Where a gantry's runway rests on a column, this plate forms the runway's half of the joint. Above it lies the runway, a square steel tube 150 mm wide. Below it is the column's head plate, 15 mm thick, with an 80 mm hole in its middle and four 18 mm holes around it, 330 mm apart along the runway and 90 mm across. The column under that is 200 mm square.

Cables may rise through the middle into a 54 mm hole in the tube. The joint must come apart again with the runway in place. In a crash, 5 kN pushes sideways 170 mm above the joint. We need 200 a year.

The four holes lie 45 mm either side of the runway's middle, so they are hidden under the 150 mm tube, where no nut or spanner can reach. The plate therefore carries M16 threads itself, and the bolts come up from below, outside the column.

It is 20 mm thick. An M16 × 35 bolt with a 3 mm washer passes the 15 mm head plate and has 17 mm left for the thread, slightly more than its own diameter. The crash moment of 850 N m over the 90 mm spacing pulls about 4.7 kN on each of two bolts, which is little for M16.

At 430 × 220 mm the plate stands 35 mm out on each side of the tube, which leaves a ledge for the fillet weld. The 80 mm hole matches the head plate's. It is laser-cut from S235 and tapped, and both rims are chamfered 0.5 mm so that paint holds there.

CAD program (FreeCAD, mm):

```python
"""Seat plate."""

import FreeCAD as App
import Part
from FreeCAD import Vector

SIDES = (-1, 1)
EDGE_BREAK = 0.5  # on the cut edges of pieces that are too large to tumble


def corners(a, b=None):
    """The corners of a centred rectangle a by b."""
    return [(i * a / 2, j * (b or a) / 2) for i in SIDES for j in SIDES]


HEAD_L = 430
HEAD_W = 220
HEAD_R = 6
SEAT_T = 20
HEAD_HOLES, HEAD_WAY = corners(330, 90), 80


def break_rims(plate):
    """Chamfers both rims of a plate that has no holes yet."""
    rims = [e for e in plate.Edges if e.BoundBox.ZLength < EDGE_BREAK]
    return plate.makeChamfer(EDGE_BREAK, rims)


def head_plate(thickness, hole):
    plate = Part.makeBox(HEAD_L, HEAD_W, thickness, Vector(-HEAD_L / 2, -HEAD_W / 2, 0))
    uprights = [e for e in plate.Edges if e.BoundBox.ZLength > thickness / 2]
    plate = plate.makeFillet(HEAD_R, uprights)
    plate = break_rims(plate)
    holes = [Part.makeCylinder(HEAD_WAY / 2, thickness + 2, Vector(0, 0, -1))]
    for x, y in HEAD_HOLES:
        holes.append(Part.makeCylinder(hole / 2, thickness + 2, Vector(x, y, -1)))
    return plate.cut(holes)


def make_seat_plate():
    return head_plate(SEAT_T, 16)


result = make_seat_plate()
Part.show(result)
```
